Inside a round air filter cartridge, a core must keep the carbon sleeve in shape and hold the two end caps apart while letting the air through. The sleeve's inner radius is 83.4 mm. The caps' potting channels begin at 81.1 mm radius, and their floors are 190.6 mm apart. Air flows inward at about 280 m³/h with at most 300 Pa of suction, and foam gaskets press the caps together with roughly 50 N. A UV-C lamp shines into the bore whenever the purifier runs. The core is potted into both caps with hot melt and thrown away with the cartridge. First fitting alone takes 30,000 a year, before spares.

Steady UV-C makes most plastics brittle, so the core is steel. Galvanised sheet 1 mm thick needs no further coating.

It is a tube of 82.3 mm inner radius, 190.6 mm long, which leaves 0.1 mm to the carbon. Sixty slots of 52 x 15 mm, in three rows of twenty, open 44% of the surface. Air passes them at 1.8 m/s, and the pressure that costs is a few pascals at most.

Between the slots stand twenty bars about 11 mm wide, 220 mm² in all, so the 50 N of gasket load is only 0.2 MPa. Solid bands of 8 mm between the rows and 9 mm at the ends keep the tube round and give the potting something to grip.

One press stroke cuts slots and outline from flat sheet. The blank is then rolled, which is cheaper than piercing a finished tube. Its seam stays open by 0.3 mm, and the potting holds it at both ends.

The model, in FreeCAD:

```python
"""Filter liner. A slotted steel core that bears the suction and the gaskets' load."""

import FreeCAD as App
import Part
from FreeCAD import Vector

FILTER_H = 195
FILTER_CAP = 2.2
LINER_R, LINER_T, LINER_H = 82.3, 1, FILTER_H - 2 * FILTER_CAP
LINER_SLOTS, LINER_SLOT, LINER_ROWS = 20, (52, 15), (-60, 0, 60)

ORIGIN, Z = Vector(0, 0, 0), Vector(0, 0, 1)


def ring(inner, outer, height, start, end):
    """A ring open between two angles, counted round the body from -y."""
    body = Part.makeCylinder(outer, height, ORIGIN, Z, end - start)
    body = body.cut(Part.makeCylinder(inner, height))
    return body.rotated(ORIGIN, Z, start - 90)


def upright_slot(length, width, y, depth):
    """A round-ended slot, centred on z = 0, that runs from y towards -y."""
    r = width / 2
    h = length / 2 - r
    edges = [
        Part.LineSegment(Vector(r, y, -h), Vector(r, y, h)).toShape(),
        Part.Arc(Vector(r, y, h), Vector(0, y, h + r), Vector(-r, y, h)).toShape(),
        Part.LineSegment(Vector(-r, y, h), Vector(-r, y, -h)).toShape(),
        Part.Arc(Vector(-r, y, -h), Vector(0, y, -h - r), Vector(r, y, -h)).toShape(),
    ]
    return Part.Face(Part.Wire(edges)).extrude(Vector(0, -depth, 0))


LINER_GAP = 0.2  # degrees left open at the seam

slot = upright_slot(*LINER_SLOT, -(LINER_R - 2), 4)
slots = [
    slot.translated(Vector(0, 0, LINER_H / 2 + z)).rotated(ORIGIN, Z, (k + 0.5) * 360 / LINER_SLOTS)
    for z in LINER_ROWS
    for k in range(LINER_SLOTS)
]
liner = ring(LINER_R, LINER_R + LINER_T, LINER_H, LINER_GAP / 2, 360 - LINER_GAP / 2)
liner = liner.cut(slots)

result = liner
Part.show(result)
```
